A small servo motor in a robot's wrist needs its shaft. Distances run backward from the motor's mounting face. In front, from -30 to -7, a gear hub with a 16 bore and a 5 mm keyway is pressed on; a lip seal for a 25 shaft runs at -2 to 5. A ball bearing 25 x 15 wide lies at 7 to 22, the magnet ring with a 31 bore at 40 to 115, and a ball bearing 17 x 12 wide at 132 to 144. Behind them come a brake disc, bore 16 with a 5 mm keyway, at 152 to 172, and a resolver rotor, bore 12, at 178 to 194. The motor gives 24 N m for seconds and turns at 3,000 rpm; the brake holds 18 N m. There is gear oil in front of the seal. 400 a year.

The gear is a separate piece, so the shaft needs no case-hardened teeth. I turn it from C45 between centres, harden only the seal's track and grind the seats.

It is thickest in the middle and steps down both ways, so every part slides on from its own end. A 34 collar at 22 to 40 stops the front bearing on one side and the magnet ring on the other. The ring's seat is 31, and a 23 step stops the rear bearing at 132.

The seal slides on from the front, over the 25 step at -7. A plain 0.5 x 45 degree chamfer there would start at 24; the free lip is no wider than that, so the edge could cut it. The step therefore begins with a smooth 20 degree lead-in, 3.5 long, from 22.5 up to 25. It ends at -3.5, in front of the seal.

The front end is 16.03 for a press fit, with a key seat for a 5 x 14 key as well. At 24 N m the plain 16 mm section sees 30 MPa of shear; counted as 13 mm, below the key seat, it sees 56. The brake's seat takes the same key, cut in line with the first. A 12 mm end carries the resolver. The whole shaft is 224 long.

CAD program (build123d, mm):

```python
"""Wrist motor shaft."""

import math
from dataclasses import dataclass, replace
from build123d import *

SHOULDER = (-320, 680)  # axis 2 in the frame: x, z
LOWER_ARM, ELBOW_OFFSET, FOREARM, WRIST = 975, 200, 887, 200
POSE = {1: 0, 2: 50.5, 3: 0.5, 4: -6, 5: 1, 6: 0}
RING_GRIP = 0.01
PRESS = {16: 0.03, 24: 0.04, 32: 0.05}  # on a pressed shaft, by its diameter
LEAD = 0.5  # lead-in chamfer
SEAL_RAMP = (3.5, 20)  # smooth lead-in for the lip seal: length, angle
METRIC = {3: (0.5, 3.4, 5.5, 2.5, 6.5), 4: (0.7, 4.5, 7, 3, 8), 5: (0.8, 5.5, 8.5, 4, 10), 6: (1, 6.6, 10, 5, 11), 8: (1.25, 9, 13, 6, 15),
          10: (1.5, 11, 16, 8, 18), 12: (1.75, 13.5, 18, 10, 20), 16: (2, 17.5, 24, 14, 26), 24: (3, 26, 36, 19, 46)}
CUT = Mode.SUBTRACT


def spot(axis, level, u=0.0, v=0.0):
    """The point at that level along an axis; u and v are the two other coordinates, in the order x, y, z."""
    return Vector({"X": (level, u, v), "Y": (u, level, v), "Z": (u, v, level)}[axis])


def polar(r, angle, centre=(0, 0)):
    return centre[0] + r * math.cos(math.radians(angle)), centre[1] + r * math.sin(math.radians(angle))


def circle_of(d, count, start=None):
    return tuple(polar(d / 2, (180 / count if start is None else start) + 360 * k / count) for k in range(count))


def corners_of(u, v):
    return (u, v), (-u, v), (-u, -v), (u, -v)


def oblong(u0, u1, v0, v1, r=0):
    return [(u0, v0, r), (u1, v0, r), (u1, v1, r), (u0, v1, r)]


def quartered(corners):
    """An outline from its first quarter."""
    return [(*tuple(Vector(c[0], c[1]).rotate(Axis.Z, 90 * k))[:2], *c[2:]) for k in range(4) for c in corners]


def disc(d, centre=(0, 0)):
    return Face(Wire.make_circle(d / 2, Plane(origin=(*centre, 0))))


def revolved(profile, axis="Z", centre=(0, 0)):
    """The half section (r, level), revolved about an axis."""
    section = Face(Wire.make_polygon([spot(axis, level, centre[0], centre[1] - r) for r, level in profile]))
    return Solid.revolve(section, 360, Axis(spot(axis, 0, *centre), spot(axis, 1)))


def stepped(start, *steps):
    """One side of a half section from its steps (diameter, up to level)."""
    side = []
    for d, end in steps:
        side += [(d / 2, start), (d / 2, end)]
        start = end
    return side


def section(outside, inside=None, edge=LEAD):
    """A closed half section from its outer and inner side, both rising, with its square outer edges chamfered."""
    p = [Vector(*q) for q in outside + (inside or [(0, outside[0][1]), (0, outside[-1][1])])[::-1]]
    closed = []
    for before, here, after in zip(p[-1:] + p, p, p[1:] + p[:1]):
        a, b = here - before, after - here
        square = edge and here.X > 0 and a.normalized().cross(b.normalized()).Z > 0.999 and min(a.length, b.length) > 2.2 * edge
        closed += [here - a.normalized() * edge, here + b.normalized() * edge] if square else [here]
    return [(round(q.X, 3), round(q.Y, 3)) for q in closed]


@dataclass(frozen=True)
class Seat:
    """A flat face: the way it looks ("+Z", "-Y"), its level on that axis, and its middle."""
    way: str
    level: float
    centre: tuple = (0, 0)

    @property
    def sign(self):
        return 1 if self.way[0] == "+" else -1

    @property
    def out(self):
        return spot(self.way[1], self.sign)

    def point(self, u=0.0, v=0.0, above=0.0):
        return spot(self.way[1], self.level + self.sign * above, self.centre[0] + u, self.centre[1] + v)

    def place(self, u=0.0, v=0.0, above=0.0):
        return Plane(self.point(u, v, above), x_dir=spot(self.way[1], 0, 1, 0), z_dir=self.out).location

    def raised(self, by):
        return replace(self, level=self.level + self.sign * by)

    def flipped(self):
        return replace(self, way="+-"[self.sign > 0] + self.way[1])


FLAT = Seat("+Z", 0)


@dataclass(frozen=True)
class Holes:
    """Holes in a seat. kind: drill, ream or tap; sink: diameter and depth of a counterbore; proud: how far metal may stand above the seat."""
    seat: Seat
    points: tuple
    d: float
    depth: float
    kind: str = "drill"
    through: bool = True
    sink: tuple = ()
    proud: float = 0
    fine: float = 0

    @property
    def pitch(self):
        return self.fine or METRIC[self.d][0]

    @property
    def drill_d(self):
        return round(self.d - (self.pitch - 0.01 if self.kind == "tap" else (0.2 if self.d <= 13 else 0.5) * (self.kind == "ream")), 1)

    @property
    def drill_depth(self):
        return self.depth + (0 if self.through else 3 * self.pitch if self.kind == "tap" else 0.6 * (self.kind == "ream"))

    def tools(self):
        r, tip = self.drill_d / 2, -self.drill_depth
        full = -self.depth if self.kind == "tap" else tip
        side = stepped(self.proud, *([(self.sink[0], -self.sink[1])] if self.sink else []), (self.d, full))
        end = [(0, tip)] if self.through else [(r, full), (r, tip), (0, tip - 0.6 * r * (self.drill_d <= 25))]
        tool = revolved(list(dict.fromkeys([(0, self.proud), *side, *end])))
        return [tool.moved(self.seat.place(*p)) for p in self.points]


@dataclass(frozen=True)
class Bolts:
    """A pattern of socket screws. Its seat is the joint face, looking toward the heads; grip lies between that face and the heads."""
    points: tuple
    size: int
    length: int
    grip: float

    def tapped(self, seat, through=0):
        return Holes(seat, self.points, self.size, through or math.ceil(self.length - self.grip + 2 * METRIC[self.size][0]), "tap", bool(through))

    def clear(self, seat, thickness=0, proud=0):
        thickness = thickness or self.grip
        sink = (METRIC[self.size][4], thickness - self.grip) if thickness > self.grip or proud else ()
        return Holes(seat.raised(thickness), self.points, METRIC[self.size][1], thickness, sink=sink, proud=proud)


def pressed(d):
    return d + PRESS[d]


def machine(*features):
    """Takes bores, holes and marks out of the part that is being built."""
    for feature in features:
        add(feature.tools(), mode=CUT)


@dataclass(frozen=True)
class Gear:
    """Involute spur teeth, 20 degrees."""
    module: float
    teeth: int
    shift: float = 0
    backlash: float = 0.06

    @property
    def r(self):
        return self.module * self.teeth / 2

    @property
    def tip(self):
        return round(2 * (self.r + self.module * (1 + self.shift)), 2)

    def face(self):
        angle = math.radians(20)
        base, root = self.r * math.cos(angle), self.r - self.module * (1.25 - self.shift)
        involute = lambda a: math.tan(a) - a
        thick = (self.module * (math.pi / 2 + 2 * self.shift * math.tan(angle)) - self.backlash) / (2 * self.r) + involute(angle)
        half = lambda r: math.degrees(thick - involute(math.acos(min(base / r, 1))))
        low, high, pitch = max(base, root), self.tip / 2, 360 / self.teeth
        edges = []
        for k in range(self.teeth):
            on = lambda r, side, tooth=k: polar(r, tooth * pitch + side * half(r))
            edges += [Edge.make_three_point_arc(*[on(r, side) for r in (low, (low + high) / 2, high)]) for side in (-1, 1)]
            edges += [Edge.make_line(on(root, side), on(low, side)) for side in (-1, 1) if low > root]
            edges += [Edge.make_line(on(high, -1), on(high, 1)), Edge.make_line(on(root, 1), on(root, -1, k + 1))]
        return Face(Wire(edges))


BALL_BEARINGS = {"623": (3, 10, 4), "6001": (12, 28, 8), "6203": (17, 40, 12), "6205": (25, 52, 15), "6207": (35, 72, 17), "61818": (90, 115, 13)}
TAPER_BEARINGS = {"30204": (20, 47, 15.25), "32918": (90, 125, 23), "32924": (120, 165, 29), "32928": (140, 190, 32)}
BEARINGS = BALL_BEARINGS | TAPER_BEARINGS
RESOLVER_LENGTH = 16
RESOLVER_BORE = 12
SHIELD_THICK = 8
MOTOR_SPIGOT = 4


@dataclass(frozen=True)
class Key:
    """DIN 6885 A, on a shaft of diameter d."""
    name: str
    d: float
    width: float
    height: float
    length: float
    depth: float  # in the shaft


KEYS = {key.d: key for key in (Key("Key 5", 16, 5, 5, 14, 3), Key("Key 8", 24, 8, 7, 14, 4), Key("Key 10", 32, 10, 8, 18, 5))}


@dataclass(frozen=True)
class Motor:
    """A servo motor along z, its flange face on z = 0 and its shaft toward -z."""
    name: str
    size: float
    flat: float
    flute: tuple  # corner of the flute on the diagonal, its radius
    plate: float
    pilot: tuple  # diameter, height
    body: float  # where the rear shield ends
    cap: float
    stator: tuple  # outside, bore, start, stack length, end winding
    shrink: float  # off the housing's bore; the stator stays gripped up to 125 C
    shaft: tuple  # under the magnets, at the rear shoulder
    nose: tuple  # diameter and length of a keyed end; without one, the shaft ends in a pinion
    brake_key: Key
    bearings: tuple
    brake: tuple  # diameter, length, screw circle, screw
    tie: tuple  # u, v, screw
    mount: Bolts
    torque: float  # rated, N m; three times that for seconds
    grams: tuple  # stator, rotor
    pads: tuple = ()  # across the cooling pads, their width

    @property
    def long_name(self):
        return "Shoulder" if self.pads else self.name

    @property
    def shaft_name(self):
        return f"{'Wrist' if self.name == 'Small' and self.nose else self.long_name} motor shaft"

    @property
    def nose_root(self):
        return -self.pilot[1] - 2

    @property
    def nose_key_at(self):
        return (self.nose_root - self.nose[1]) / 2

    @property
    def brake_key_at(self):
        return self.body + 3 + self.brake_key.length / 2

    @property
    def plate_outline(self):
        return oblong(-self.size / 2, self.size / 2, -self.size / 2, self.size / 2, self.size / 2 - self.mount.points[0][0])

    @property
    def fluted(self):
        return quartered([(self.size / 2, self.flat / 2, 3), (self.flute[0], *self.flute), (self.flat / 2, self.size / 2, 3)])

    @property
    def profile(self):
        far, half = (v / 2 for v in self.pads or (0, 0))
        return quartered([(far, half, 2), (half + 17, half, 8), (half, half + 17, 8), (half, far, 2)]) if self.pads else self.fluted

    @property
    def front(self):
        return BEARINGS[self.bearings[0]]

    @property
    def rear(self):
        return BEARINGS[self.bearings[1]]

    @property
    def front_at(self):
        return self.plate + MOTOR_SPIGOT - self.front[2]

    @property
    def rear_at(self):
        return self.body - 6 - self.rear[2]

    @property
    def brake_pilot(self):
        return self.rear[1] - 9

    @property
    def stator_stop(self):
        return self.stator[2] + self.stator[3]

    @property
    def ring_d(self):
        return self.pilot[0] + 14

    @property
    def tie_points(self):
        return tuple(quartered([self.tie[:2]]))

    @property
    def flange_screws(self):
        return Bolts(self.tie_points, self.tie[2], 5 * round((self.plate + self.tie[2] - 1) / 5), self.plate - self.tie[2] - 1)

    @property
    def cap_screws(self):
        """They clamp cap and shield to the housing."""
        return Bolts(self.tie_points, self.tie[2], 10 * round((self.cap + 6) / 10), self.cap - 4)

    @property
    def lead_hole(self):
        """In the shield, beside the brake."""
        return Holes(FLAT, (polar((self.brake[0] + self.stator[0]) / 4 - 1, -120),), (self.stator[0] - self.brake[0]) // 3, SHIELD_THICK + MOTOR_SPIGOT)

    @property
    def brake_screws(self):
        return Bolts(circle_of(self.brake[2], 3), self.brake[3], self.brake[1] + 7, self.brake[1])

    @property
    def socket_seat(self):
        return Seat("+X", self.size / 2 - 2, (0, self.cap - 20))

    @property
    def socket(self):
        """Thread, body diameter and outlet height of the angled socket."""
        return (20, 26, 36) if self.size > 150 else (16, 20, 20)


SMALL = Motor("Small", 122, 76, (41, 8), 18, (50, 5), 150, 55, (104, 63, 40, 75, 14), 0.13, (31, 23), (), KEYS[16], ("6205", "6203"), (88, 28, 78, 4), (54, 28, 4),
              Bolts(corners_of(48, 48), 8, 30, 18), 8, (3300, 1100))
WRIST_MOTOR = replace(SMALL, nose=(16, 30))
SMALL_PINION_SPAN = (-56, -37)
FAST_MESH, SLOW_MESH = 0.02, 0.01  # off each gear's tooth
MOTOR_PINION, FIRST_PINION, SECOND_PINION = PINIONS = Gear(1.5, 14, 0.3, FAST_MESH), Gear(2, 16, 0.3, SLOW_MESH), Gear(3, 16, 0.3, SLOW_MESH)


def turned(profile, *features):
    with BuildPart() as piece:
        with BuildSketch(Plane.XZ):
            Polygon(*profile, align=None)
        revolve(axis=Axis.Z)
        machine(*features)
    return piece.part


def cut_teeth(gear, span):
    extrude(Plane.XY.offset(span[0]) * (disc(gear.tip + 2) - gear.face()), span[1] - span[0], dir=(0, 0, 1), mode=CUT)


def cut_keyseat(key, at):
    with BuildSketch(Plane.YZ.offset(key.d / 2 - key.depth), mode=Mode.PRIVATE) as seat:
        with Locations((0, at)):
            SlotOverall(key.length, key.width, rotation=90)
    extrude(seat.sketch, key.depth + 1, mode=CUT)


def motor_shaft_section(m):
    nose = stepped(-m.nose[1], (pressed(m.nose[0]), m.nose_root)) if m.nose else stepped(SMALL_PINION_SPAN[0], (MOTOR_PINION.tip, SMALL_PINION_SPAN[1]), (17.5, -24))
    brake_end = m.body + m.brake[1]
    root, (long, angle) = nose[-1][1], SEAL_RAMP
    ramp = [((m.front[0] + RING_GRIP) / 2 - long * math.tan(math.radians(angle)), root)]
    return section(nose + ramp + stepped(root + long, (m.front[0] + RING_GRIP, m.plate + MOTOR_SPIGOT), (m.shaft[0] + 3, m.stator[2]), (m.shaft[0], m.stator_stop), (m.shaft[1], m.rear_at),
                                  (m.rear[0] + RING_GRIP, m.body + 2), (m.brake_key.d, brake_end), (RESOLVER_BORE, brake_end + RESOLVER_LENGTH)))


def through(thickness, points, d, kind="drill", **more):
    return Holes(Seat("+Z", thickness), tuple(points), d, thickness, kind, **more)


BASE = Pos()
FRAME = Rot(0, 0, POSE[1])
LOWER = FRAME * Pos(SHOULDER[0], 0, SHOULDER[1]) * Rot(0, -POSE[2], 0)
ELBOW = LOWER * Pos(0, 0, LOWER_ARM) * Rot(0, -POSE[3], 0)
FORK = ELBOW * Pos(-FOREARM, 0, ELBOW_OFFSET) * Rot(-POSE[4], 0, 0)
TILT = FORK * Rot(0, -POSE[5], 0)
HEAD = TILT * Pos(-WRIST, 0, 0) * Rot(-POSE[6], 0, 0)
LINKS = {"base": BASE, "frame": FRAME, "lower arm": LOWER, "elbow": ELBOW, "fork": FORK, "tilt": TILT, "flange": HEAD, "slide": HEAD}


def on(body, *points, frame=Pos()):
    return [(body, (LINKS[body] * frame * Pos(*p)).position) for p in points]


m = WRIST_MOTOR

with BuildPart() as shaft:
    add(turned(motor_shaft_section(m)))
    cut_keyseat(m.brake_key, m.brake_key_at)
    if m.nose:
        cut_keyseat(KEYS[m.nose[0]], m.nose_key_at)
    else:
        cut_teeth(MOTOR_PINION, SMALL_PINION_SPAN)

result = shaft.part
```
